In a 96-channel pipetting cartridge, the piston seals lie in open seats in the top of a block. This part keeps them there while the pistons slide.

- Seats: 5.26 mm across, 12 × 8 at 9 mm pitch, centred on the block.
- Pistons: 3.5 mm, guided below this part; they must not rub on it.
- The pistons drag the seals upwards with about 2 N each, 190 N in all.
- The block's top is 122 × 96 mm, with M3 threads at (±18, 0 and ±39), (±36, ±18) and (±56, 0).
- Four 6 mm guide rods pass at (±50, ±39), and four sliding rod heads, 8.8 mm across, at (±40.5, ±41).
- At the bottom of its stroke the piston carrier comes within 4 mm of the block's top. Nothing may touch it.
- Wiped with alcohol; 200 a year.

The 4 mm gap sets the thickness. A 3 mm plate leaves 1 mm under the piston carrier and is still thick enough for M3 countersinks, about 1.7 mm deep, so no head stands out.

Its piston holes are 3.9 mm. That gives each piston 0.2 mm of clearance all round and leaves a lip of 0.68 mm over the seal's seat, enough to retain a 1 mm cord.

The twelve screws share 190 N, about 16 N each. Six of them stand among the channels, which supports the middle of the plate as well as its rim.

The guide rods have 0.1 mm of clearance all round and the rod heads 0.35 mm, so the plate guides neither.

It is 6061, faced on both sides for flatness and drilled. Tumbling removes the burrs at the holes, where the seals lie, and anodising covers it all over.

CAD program (CadQuery, mm):

```python
"""Seal plate."""

import cadquery as cq


def grid(xs, ys):
    return [(x, y) for x in xs for y in ys]


def pair(offset):
    return [-offset, offset]


PITCH, COLUMNS, ROWS = 9, 12, 8
THREAD = {
    3: dict(clear=3.4, sunk=6.72),
}
CARTRIDGE_L, CARTRIDGE_W, CARTRIDGE_R = 122, 96, 4
SEAL_PLATE_T = 3
MARGIN_Y = 39
PLATE_SCREWS = grid(pair(2 * PITCH), (-MARGIN_Y, 0, MARGIN_Y)) + grid(pair(4 * PITCH), pair(2 * PITCH)) + grid(pair(56), [0])  # six of them stand between channels
GUIDE_RODS, PUSH_RODS = grid(pair(50), pair(MARGIN_Y)), grid(pair(4.5 * PITCH), pair(41))
ROD_D = 6
WAY_PLAY = 0.5
FLOAT = 0.4
GLAND_D = 3.9
PUSH_HEAD_D = 9


def cartridge_plate(thickness):
    return (
        cq.Workplane("XY")
        .box(CARTRIDGE_L, CARTRIDGE_W, thickness, centered=(True, True, False))
        .edges("|Z")
        .fillet(CARTRIDGE_R)
    )


result = (
    cartridge_plate(SEAL_PLATE_T)
    .faces(">Z")
    .workplane(origin=(0, 0, SEAL_PLATE_T))
    .rarray(PITCH, PITCH, COLUMNS, ROWS)
    .hole(GLAND_D)
    .pushPoints(PLATE_SCREWS)
    .cskHole(THREAD[3]["clear"], THREAD[3]["sunk"], 90)
    .pushPoints(GUIDE_RODS)
    .hole(ROD_D + FLOAT / 2)
    .pushPoints(PUSH_RODS)
    .hole(PUSH_HEAD_D + WAY_PLAY)
)
```
